Background: cargo is lashed to a ring of four rails between the legs of a large drone. This rail is one of the two longer sides.

Requirements:
- It spans two upright round legs, each 20 mm across, with axes at x = 0 and x = 606 mm, and meets both squarely.
- The shorter rails arrive at the same legs at 90 degrees and are cut to clear an 18 mm round rail.
- Each leg has a 3 mm breathing hole on the rail's axis.
- Load: a quarter of 35 kg of cargo, spread along the rail, at 8 g in a hard landing. That is 690 N.
- Straps wrap round it, so it has no sharp edges along its length.
- It lives outdoors. Eighty are needed a year.

Straps want a round bar, and the neighbours are cut for 18 mm, so the rail is 18 mm tube. Taken as simply supported, 690 N spread over 606 mm bends it with 690 x 0.606 / 8 = 52 N m. A 2 mm wall gives a section modulus of 363 mm³ and a stress of 144 MPa, which 6061-T6 carries with room for a weaker zone at the welds.

The tube is sawn from stock and both ends are coped to the 20 mm legs, so the weld runs round a close fit. The saw cuts 5.5 mm short of each leg's axis. This blunts the thin ears of the cope, which would otherwise burn away under the torch. The bore stays open at both ends, over the legs' breathing holes.

The part in OpenSCAD (millimetres):

```openscad
// Long rail.

$fn = 96;

POST_X = 303;
LEG_D = 20;
RAIL_D = 18;
RAIL_WALL = 2;
BAR_LAND = 5.5;
span = 2 * POST_X;
d = RAIL_D;
wall_t = RAIL_WALL;
land = BAR_LAND;
eps = 0.01;

module tube() {
    difference() {
        translate([land, 0, 0])
            rotate([90, 0, 90])
                linear_extrude(height = span - 2 * land)
                    difference() {
                        circle(d = d);
                        circle(r = d / 2 - wall_t);
                    }
        for (x = [0, span])
            translate([x, 0, 0])
                cylinder(d = LEG_D, h = d + 2 * eps, center = true);
    }
}

tube();
```
